- The last right-angle drive in a robot wrist: this wheel turns the input of the tool's gear.
- Datum: the point where both shafts cross.
- Mate: a straight bevel, 14 teeth, module 2, face 6.5, at 90° and the same speed.
- Room: a bore of 35 round the axis.
- Gear input: a hexagon socket, 8 across flats, its mouth at 28 and its floor at 42.5. Behind it a 4.5 hole runs on to 46, for an M4 × 12 screw from the far side.
- The wheel must sit without play, and its distance must be adjustable in assembly to give 0.08 mm of backlash.
- Peak 3.4 Nm, up to about 3,000 rpm, both ways, in oil.
- One in each robot; 1,500 robots a year.

An equal ratio fixes the teeth: 14 of module 2, 30.8 across the tips, which leaves 2 mm in the bore. At the middle of the face the pitch radius is 11.7, so 3.4 Nm makes 290 N. That bends the tooth with roughly 85 MPa. Wear matters more than strength, so I use 16MnCr5 with case-hardened teeth.

The blank is turned in one piece with its shank, then the teeth and the hexagon are milled. The hexagon is 14.5 long and ground after hardening to 0.02 over the socket, so it is pressed in and can't rattle when the drive reverses. A press must drive it home: 0.02 over, in a steel input 18 across, takes some 6 kN, and an M4 screw of class 8.8 pulls only about 4. A rod behind the input keeps that force off the gear's bearings. An M4 thread in the hexagon's end takes the screw that then holds it; 8 mm of the screw enters the shank.

A plain 0.3 chamfer on the blank would give no lead into the socket: it ends at 9.4 across, and the hexagon's corners measure only 9.26, so milling takes it away. The end is therefore turned to a cone 2 long, down to 7.5 across, which finds the socket before the press bears.

The shoulder stands at 27.5, half a millimetre before the socket's mouth. A shim fills that gap, and its thickness sets the backlash. The hexagon runs on to the shoulder, because a round collar of 10 in that half millimetre would meet the face round the socket: a shim under 0.5 would change nothing, and a tight pair couldn't be eased. The shim's bore of 10 passes over the corners. The grinding wheel's corner is dressed to 0.2 at most, so what it leaves at the shoulder stays out of the socket with any shim from 0.2 up.

CAD program (build123d, mm):

```python
"""Flange bevel."""

import math
from dataclasses import dataclass
from build123d import *

def polar(radius, angle):
    return radius * math.cos(math.radians(angle)), radius * math.sin(math.radians(angle))


def circle_of(count, pitch_circle, first=0.0):
    return [polar(pitch_circle / 2, first + k * 360 / count) for k in range(count)]


def up(z):
    return Pos(0, 0, z)


def steps(start, *runs):
    """The (radius, z) line of a stepped round from z = start; each run is (diameter, z where it ends)."""
    starts = [start, *(z for _, z in runs)]
    return [point for z0, (d, z1) in zip(starts, runs) for point in ((d / 2, z0), (d / 2, z1))]


COARSE = {3: 0.5, 4: 0.7, 5: 0.8, 6: 1, 8: 1.25, 10: 1.5, 12: 1.75, 16: 2}
DRILL_POINT = math.tan(math.radians(20))  # rise of a 140 degree point


@dataclass(frozen=True)
class Holes:
    """Like holes in the face that at stands on, going in along its -z; pitch makes them tapped."""
    at: Location
    spots: list
    d: float
    depth: float
    pitch: float = 0
    through: bool = False
    sink: tuple = ()  # counterbore: diameter, depth
    lift: float = 0.1  # how far a sloping face may stand above the mouth
    cone: float = 0  # fall of a drilled counterbore's floor

    @property
    def places(self):
        return [self.at * Pos(*spot) for spot in self.spots]

    @property
    def drill(self):
        return round(self.d - self.pitch + 0.001, 1)

    @property
    def drilled_depth(self):
        return self.depth + 3 * self.pitch * (not self.through)

    @property
    def outline(self):
        wide, deep = self.sink or (self.d, 0)
        line = [(wide / 2, self.lift), (wide / 2, -deep), (self.d / 2, -deep - self.cone * (wide - self.d) / 2), (self.d / 2, -self.depth)]
        if self.through:
            return [(0, self.lift), *line, (0, -self.depth)]
        core = self.drill / 2
        return [(0, self.lift), *line, (core, -self.depth), (core, -self.drilled_depth), (0, -self.drilled_depth - core * DRILL_POINT)]

    @property
    def seats(self):
        """Where the heads of the screws bear."""
        return [place * up(-self.sink[1] if self.sink else 0) for place in self.places]


def tapped(at, spots, size, depth, pitch=None, **more):
    return Holes(at, spots, size, depth, pitch or COARSE[size], **more)


@dataclass(frozen=True)
class Round:
    """A turned shape: outside and inside lines of (radius, z), both rising in z. Square outer corners are chamfered by edge."""
    outside: list
    inside: list = ()
    edge: float = 0.5
    grooves: tuple = ()  # outside: (diameter, from, to)
    bore_grooves: tuple = ()

    @property
    def outline(self):
        low, high = self.outside[0][1], self.outside[-1][1]
        inside = list(self.inside) or [(0, low), (0, high)]
        inside = [(0, low)] * (inside[0][1] > low) + inside
        loop, line = [*self.outside, *inside[::-1]], []
        for a, b, c in zip(loop[-1:] + loop, loop, loop[1:] + loop[:1]):
            before, after = math.dist(a, b), math.dist(b, c)
            turn = ((b[0] - a[0]) * (c[1] - b[1]) - (b[1] - a[1]) * (c[0] - b[0])) / before / after
            if turn > 0.95 and b[0] > 0 and min(before, after) > 2.1 * self.edge > 0:
                line += [tuple(v + (w - v) * self.edge / run for v, w in zip(b, far)) for far, run in ((a, before), (c, after))]
            else:
                line.append(b)
        return line


PLAY = 0.04  # comes off a shaft that slides in
GRIP = 0.02  # goes on a hexagon that is pressed in
SHIM = 0.5  # as drawn; shims are picked to set each bevel pair's backlash
INNER_HEX = 8
HEX_NOSE = (7.5, 2)  # a cone that leads the pressed hexagon into its socket: diameter at the tip, length
BEVEL_MODULE, BEVEL_FACE, BEVEL_PLAY = 2, 6.5, 0.08  # straight mitre gears, lapped in pairs
SMALL_BEVEL = 14


def bevel_line(teeth, hub):
    """Toe, tip and back cone of a mitre gear whose apex is the origin: from the toe's tip, then back to the radius hub."""
    pitch, rise = BEVEL_MODULE * teeth / 2, BEVEL_MODULE / math.sqrt(2)
    toe = 1 - BEVEL_FACE / (pitch * math.sqrt(2))
    return [((pitch + rise) * toe, (pitch - rise) * toe), (pitch + rise, pitch - rise), (hub, 2 * pitch - hub)]


FLANGE_BEVEL = Round([*bevel_line(SMALL_BEVEL, 11), *steps(17, (14, 28 - SHIM), (10, 42 - HEX_NOSE[1])), (HEX_NOSE[0] / 2, 42)], edge=0.3)
# The hexagon runs on to the shoulder, so that the shim alone sets the distance
FLANGE_BEVEL_HEX, FLANGE_BEVEL_TAP = (INNER_HEX, 42, 28 - SHIM, GRIP), tapped(up(42), [(0, 0)], 4, 10)


def flat(points, at=Location()):
    """A face through points, looking along at's z; a third number rounds that corner."""
    points = [p for p, q in zip(points, points[1:] + points[:1]) if math.dist(p[:2], q[:2]) > 1e-6]
    if sum(p[0] * q[1] - p[1] * q[0] for p, q in zip(points, points[1:] + points[:1])) < 0:
        points = points[::-1]
    face = Face(Wire.make_polygon([p[:2] for p in points]))
    for x, y, radius in (p for p in points if len(p) == 3):
        face = face.fillet_2d(radius, [face.vertices().sort_by_distance((x, y, 0))[0]])
    return at * face


def disc(d, at=Location()):
    return at * Face(Wire.make_circle(d / 2))


def hexagon(flats, at=Location()):
    return flat(circle_of(6, flats / math.cos(math.radians(30))), at)


def spun(line, at=Location()):
    """The (radius, z) sketch and the axis of a revolve."""
    return flat(list(line), at * Location(Plane.XZ)), Axis.Z.located(at)


def bore(d, top, floor, at):
    return spun([(0, floor), *steps(floor, (d, top)), (0, top)], at)


def flank(module, teeth, backlash, count):
    """(radius, half the tooth's angle in degrees) from the root of a 20 degree involute tooth to its tip."""
    pitch, pressure = module * teeth / 2, math.radians(20)
    base, root = pitch * math.cos(pressure), pitch - 1.25 * module
    start = max(base, root)
    radii = [root] * (root < base) + [start + (pitch + module - start) * (k / (count - 1)) ** 1.5 for k in range(count)]
    rolls = [math.acos(min(1, base / r)) for r in radii]
    return [(r, math.degrees((math.pi * module / 2 - backlash) / 2 / pitch + math.tan(pressure) - pressure - math.tan(a) + a)) for r, a in zip(radii, rolls)]


def bevel_gap(teeth, count=5):
    """One flank of the gap on +x of a mitre gear, at the heel, from root to tip: the involute of the back cone."""
    spur, pitch = teeth * math.sqrt(2), BEVEL_MODULE * teeth / 2
    line = [polar(r, 180 / spur - half) for r, half in flank(BEVEL_MODULE, spur, BEVEL_PLAY / 2, count)]
    return [Vector(along / math.sqrt(2), across, 2 * pitch - along / math.sqrt(2)) for along, across in line]


def bevel_gap_faces(teeth):
    side = bevel_gap(teeth)
    side.append(side[-1] + (side[-1] - side[-2]) * 0.5)
    loop = side + [Vector(p.X, -p.Y, p.Z) for p in side[::-1]]
    return [Face(Wire.make_polygon([p * share for p in loop])) for share in (0.4, 1.1)]


def drill(*sets):
    for holes in sets:
        with Locations(*holes.places):
            add(Solid.revolve(spun(holes.outline)[0], 360, Axis.Z), mode=Mode.SUBTRACT)


def turn(shape, at=Location()):
    revolve(*spun(shape.outline, at))
    for d, z0, z1 in shape.grooves:
        revolve(*spun([*steps(z0, (d, z1)), (d, z1), (d, z0)], at), mode=Mode.SUBTRACT)
    for d, z0, z1 in shape.bore_grooves:
        revolve(*bore(d, z1, z0, at), mode=Mode.SUBTRACT)


def mill_hexagon(flats, end, shoulder, over=-PLAY):
    extrude(disc(2 * flats, up(end)).cut(hexagon(flats + over, up(end))), shoulder - end, dir=(0, 0, 1), mode=Mode.SUBTRACT)


def cut_bevel_teeth(teeth):
    gap = loft(bevel_gap_faces(teeth), ruled=True, mode=Mode.PRIVATE)
    with PolarLocations(0, teeth):
        add(gap, mode=Mode.SUBTRACT)


def bevel_pinion(shape, teeth, drive, *holes):
    with BuildPart() as part:
        turn(shape)
        cut_bevel_teeth(teeth)
        mill_hexagon(*drive)
        drill(*holes)
    return part.part


result = bevel_pinion(FLANGE_BEVEL, SMALL_BEVEL, FLANGE_BEVEL_HEX, FLANGE_BEVEL_TAP)
```
